Three cables run across the face of an electronics box on the crawler, one above the other: two of 8 mm and one of 7 mm. Something has to keep them together against the box without squeezing them.

The box stands on a flange that projects 17 mm from its face. Take the corner between flange and face as datum. A single M3 thread, only 5 mm deep so as not to pierce the sealed box, lies 31 mm up. The cables lie between the flange and that screw.

The holder must be removable from the front when a cable is changed, and its screw head shouldn't stick out where other cables could catch. It carries the cables' weight and an occasional tug. Oil and water reach it. Twenty a year.

Stacked, the cables take 8 + 8 + 7 = 23 mm, and the flange already supports them from below. So the holder can be a hook: a solid head under the screw, and a plate that hangs down in front of the cables to the flange.

The space behind the plate is 27 mm high and 12 mm deep, so the cables are held but not pinched. The plate is 4 mm thick, which makes the part 16 mm deep, just inside the flange's 17 mm. It is 25 mm wide, and a 3 mm radius strengthens the inner corner.

The head is 8 mm high and centred on the screw. A counterbore 11 mm deep sinks the screw's head and leaves 5 mm of grip, so an M3 × 8 enters the thread by 3 mm. Only 0.9 mm stays above and below the counterbore, and at its mouth the 2 mm rounding of the top edge thins the upper wall to nothing. That is enough for this load, since the screw's head bears 11 mm further in and 9.4 mm of solid metal stands on each side.

It is milled from 6061 and painted.

The part in CadQuery (millimetres):

```python
"""Cable clamp."""

import cadquery as cq

CLEAR = {2.5: 2.9, 3: 3.4, 4: 4.5, 5: 5.5, 6: 6.6, 8: 9, 10: 10.5}
CBORE = {2.5: 5.2, 3: 6.2, 4: 7.6, 5: 9.5, 6: 11}
CLAMP = (25, 16, 35)
CLAMP_SCREW_Z = 31

w, d, h = CLAMP
clamp = (
    cq.Workplane("YZ")
    .polyline([(-d, 0), (4 - d, 0), (4 - d, h - 8), (0, h - 8), (0, h), (-d, h)])
    .close()
    .extrude(w / 2, both=True)
    .edges(cq.selectors.NearestToPointSelector((0, 4 - d, h - 8)))
    .fillet(3)
    .edges(cq.selectors.NearestToPointSelector((0, -d, h)))
    .fillet(2)
)
clamp = (
    clamp.copyWorkplane(cq.Workplane("XZ", origin=(0, -d, CLAMP_SCREW_Z)))
    .cboreHole(CLEAR[3], CBORE[3], d - 5)
)

result = clamp
```
